Each leg of this folding chair ends in a sawn 25 mm aluminium tube with a 1.5 mm wall. It needs a foot that doesn't scratch decks or slip on them, and that isn't pulled off by wet sand.

Datum is the ground. A loose steel washer, 24 mm across and 2 mm thick with an 8.4 mm hole, goes in first, and the tube's end bears on it. The nearest neighbour comes close to the leg from about 30 mm up. When open, the leg leans 2° from upright.

One foot can carry 500 N when someone sits on the front edge. Expect sun, salt water and grit. It's pushed on by hand or with a simple press, without glue. Four per chair: 200,000 a year.

Grip on the deck and grip on the tube both call for a soft material, and 200,000 a year pays for a mould. I choose TPE, injection moulded as a simple cap.

The bore is 24.6 mm, slightly under the tube. Three low ribs inside narrow it to 23.9 mm and resist being pulled off; they're soft enough to strip off the core. A 0.5 mm chamfer at the mouth starts the tube. The cap is 17 mm high, so 12.5 mm of it holds the tube above the washer.

The sole is 2.5 mm thick. The washer spreads 500 N over 397 mm², or 1.3 MPa, so the tube's edge doesn't cut through.

Outside, the cap is 28.5 mm across at the rim and tapers by 1° a side for release. The wall is just under 2 mm at the rim. The lower edge has a 2.5 mm radius, so the leaning leg doesn't stand on a sharp corner.

CAD program (FreeCAD, mm):

```python
"""Foot."""

import math

import FreeCAD as App
import Part
from FreeCAD import Vector

FOOT, FOOT_HEIGHT, FOOT_EDGE, DRAFT = 28.5, 17, 2.5, 1
SOLE, FOOT_BORE = 2.5, 24.6
RIB, RIBS, RIB_PITCH, LEAD_IN = 0.35, 3, 2.5, 0.5
FOOT_WASHER = (8.4, 24, 2)  # ISO 7093 M8, which keeps the tube's edge off the sole
LEG_END = SOLE + FOOT_WASHER[2]

sole_radius = FOOT / 2 - FOOT_HEIGHT * math.tan(math.radians(DRAFT))

foot = Part.makeCone(sole_radius, FOOT / 2, FOOT_HEIGHT)
foot = foot.makeFillet(FOOT_EDGE, [e for e in foot.Edges if e.BoundBox.ZMax < FOOT_EDGE])

bore = Part.makeCylinder(FOOT_BORE / 2, FOOT_HEIGHT - SOLE, Vector(0, 0, SOLE))
lead_in = Part.makeCone(
    FOOT_BORE / 2, FOOT_BORE / 2 + LEAD_IN, LEAD_IN, Vector(0, 0, FOOT_HEIGHT - LEAD_IN)
)
foot = foot.cut(bore).cut(lead_in)

rib_middle = (LEG_END + FOOT_HEIGHT) / 2
ribs = []
for i in range(RIBS):
    center = Vector(FOOT_BORE / 2, 0, rib_middle + (i - (RIBS - 1) / 2) * RIB_PITCH)
    ellipse = Part.Ellipse(
        center + Vector(0, 0, RIB_PITCH / 3), center + Vector(RIB, 0, 0), center
    )
    profile = Part.Face(Part.Wire(ellipse.toShape()))
    ribs.append(profile.revolve(Vector(0, 0, 0), Vector(0, 0, 1), 360))

result = foot.fuse(ribs)
Part.show(result)
```
